The user switches a small quadcopter on with a key in its back, which passes the press to a switch on the circuit board below.

Datum: board's upper face, on the switch's axis; z up; mm.

- Switch body 4.5 x 4.5, 2.7 high. Stem 2.3 diameter, top at z 5. Travel 0.25 at 2.5 N.
- The key rides on the stem; the shell is lowered over it afterwards.
- Shell opening: oval, 7.0 x 3.2, long side across the craft. Its underside is at z 7.0. The outer surface is at about z 8.8 and falls some 8 degrees toward the tail.
- The key should be flush, must not tip when pressed at one end, and must not fall out if it comes off the stem.
- Indoor use, 200,000 a year.

The key is one ABS injection moulding, stiff enough to carry a 2.5 N press from its end to the stem.

A hub with a 2.26 mm bore is pressed on the 2.3 mm stem. It ends 0.6 mm above the switch body, more than the 0.25 mm travel. The round stem alone would let an oval key turn, so two legs reach down beside the body, overlap it by 1 mm and have 0.15 mm play on each side. They stop a turn at about 8 degrees, just before the key would touch its opening.

The legs do not stop the key tipping: they sit level with the stem's guide in the body, and would touch only beyond 7 degrees. Pressed at one end, the key can lean until its top meets the opening's edge: 0.3 mm at 6.1 mm above the body, or about 3 degrees. The pressed end is then 3.2 x 0.3 / 6.1 = 0.16 mm lower than the middle. This lean remains; beyond it the key is held between stem and opening. So the need that the key must not tip is missed. It leans because the stem has play in its guide, so the switch must be one whose stem is guided more closely. A shell opening 6.7 mm long instead of 7.0 would only halve the lean, to 0.15 / 6.1 or 1.4 degrees, and shell and switch would have to line up within 0.15 mm.

The visible part is 6.4 x 2.6 mm, 0.3 mm clear of the opening all round, and its top is cut to the shell's slope. Under the shell a flange of 8.2 x 4.4 mm is larger than the opening, so a loose key stays inside. The flange also gives the mould its parting line, away from the visible face. Three 0.7 mm dots mark the top.

The model, in FreeCAD:

```python
"""Power button. An oval key with three dots, flush with the back. It is pressed on the switch's stem, and two legs beside the switch keep it square.
The switch's axis is x = y = 0, and the board's upper face is at z = 29.3."""

import math
import FreeCAD as App
import Part
from FreeCAD import Vector

ABS_WALL = 1.05
DRAFT = 0.6
LIGHT_PRESS = 0.04
CREASE_X, CREASE_TAPER = 11.7, 0.014
HULL_ROWS = [
    ((-26, 11), (-24, 12.2)),  # belly
    ((-38, 12.2), (-35, 14.8)),
    ((-46, 17.5), (-43.2, 19.4)),
    ((-49.2, 24), (-47.4, 24.4)),
    ((-49.8, 29), (-48.4, 29)),  # nose
    ((-48, 34), (-46.4, 33.4)),
    ((-40, 38.8), (-39, 37.4)),
    ((-25, 40.5), (-25, 39.1)),
    ((-1, 40.6), (-1, 39.2)),
    ((22, 39.1), (22, 37.3)),
    ((38, 37), (37, 34.4)),
    ((46.5, 33), (45, 31.2)),
    ((50, 26.8), (48.4, 26.8)),  # tail
    ((48.6, 19), (46.6, 19.6)),
    ((46.3, 12.7), (42.8, 14)),
    ((32, 11), (31, 12.2)),
]
BUTTON_Y, BUTTON_W, BUTTON_L, BUTTON_Z, DOT_PITCH = 31.5, 6.4, 2.6, 36.3, 2.1
BOARD_Z = 28.5
BOARD_T = 0.8
BOARD_TOP = BOARD_Z + BOARD_T
SWITCH_W, SWITCH_BODY_H, SWITCH_H, SWITCH_STEM_D, SWITCH_TRAVEL = 4.5, 2.7, 5, 2.3, 0.25
SIDES = (1, -1)


def slope(degrees):
    return math.tan(math.radians(degrees))


def pin(d, root, tip):
    """A round boss or core pin along z, d across at its tip."""
    length = abs(tip - root)
    return Part.makeCone(d / 2 + length * slope(DRAFT), d / 2, length, Vector(0, 0, root), Vector(0, 0, tip - root))


def pad(xs, ys, root, tip):
    """A rib, pad or pocket along z that spans xs and ys at its tip."""
    sections = []
    for z, grow in ((root, abs(tip - root) * slope(DRAFT)), (tip, 0)):
        x1, x2 = xs[0] - grow, xs[1] + grow
        y1, y2 = ys[0] - grow, ys[1] + grow
        corners = [Vector(x1, y1, z), Vector(x2, y1, z), Vector(x2, y2, z), Vector(x1, y2, z)]
        sections.append(Part.makePolygon(corners + corners[:1]))
    return Part.makeLoft(sections, True, True)


def about(middle, size):
    return middle - size / 2, middle + size / 2


def turned(points):
    """A solid of revolution about z through the points (radius, z)."""
    spots = [Vector(r, 0, z) for r, z in points]
    return Part.Face(Part.makePolygon(spots + spots[:1])).revolve(Vector(0, 0, 0), Vector(0, 0, 1), 360)


def hull_section(column, x, taper):
    """One closed side profile of the fuselage."""
    run = [0.0]
    for a, b in zip(HULL_ROWS, HULL_ROWS[1:]):
        run.append(run[-1] + math.dist(a[1], b[1]))
    spots = [Vector(x - taper * y, y, z) for y, z in (row[column] for row in HULL_ROWS)]
    tangent = Vector(taper, -1, 0)
    skin = Part.BSplineCurve()
    skin.interpolate(Points=spots, Parameters=run, InitialTangent=tangent, FinalTangent=tangent)
    return Part.Wire([skin.toShape(), Part.LineSegment(spots[-1], spots[0]).toShape()])


def hull():
    """The fuselage's crowned middle, between the creases."""
    spine = hull_section(0, 0, 0)
    creases = [hull_section(1, side * CREASE_X, side * CREASE_TAPER) for side in SIDES]
    return Part.makeLoft([creases[0], spine, creases[1]], True, False, False, 8)


def button_outline(z, grow=0.0):
    x, r = (BUTTON_W - BUTTON_L) / 2, BUTTON_L / 2 + grow
    return Part.Wire([
        Part.LineSegment(Vector(-x, -r, z), Vector(x, -r, z)).toShape(),
        Part.Arc(Vector(x, -r, z), Vector(x + r, 0, z), Vector(x, r, z)).toShape(),
        Part.LineSegment(Vector(x, r, z), Vector(-x, r, z)).toShape(),
        Part.Arc(Vector(-x, r, z), Vector(-x - r, 0, z), Vector(-x, -r, z)).toShape(),
    ])


def drafted(grow, root, tip):
    """The button's outline at height root, drawn toward tip and narrowing by the draft."""
    shrink = abs(tip - root) * slope(DRAFT)
    return Part.makeLoft([button_outline(root, grow), button_outline(tip, grow - shrink)], True, True)


stem_top, hub_end = BOARD_TOP + SWITCH_H, BOARD_TOP + SWITCH_BODY_H + SWITCH_TRAVEL + 0.35
flange = stem_top + ABS_WALL

button = drafted(0, flange, flange + 4)
button = button.common(hull().translated(Vector(0, -BUTTON_Y, 0)))
button = button.fuse(drafted(0.9, flange, stem_top))
button = button.fuse(pin(SWITCH_STEM_D + 1.8, flange - 0.5, hub_end))
button = button.fuse(pad(about(0, SWITCH_W + 2.4), about(0, 1.8), flange - 0.5, hub_end - 1.6)).removeSplitter()
button = button.cut(pad(about(0, SWITCH_W + 0.3), about(0, 3), BOARD_TOP, hub_end))
bore = (SWITCH_STEM_D - LIGHT_PRESS) / 2
button = button.cut(turned([(0, hub_end), (bore + 0.25, hub_end), (bore, hub_end + 0.3), (bore, stem_top), (0, stem_top)]))
for x in (-DOT_PITCH, 0, DOT_PITCH):
    button = button.cut(Part.makeCylinder(0.35, 2, Vector(x, 0, BUTTON_Z + 1.2)))

result = button.removeSplitter()
Part.show(result)
```
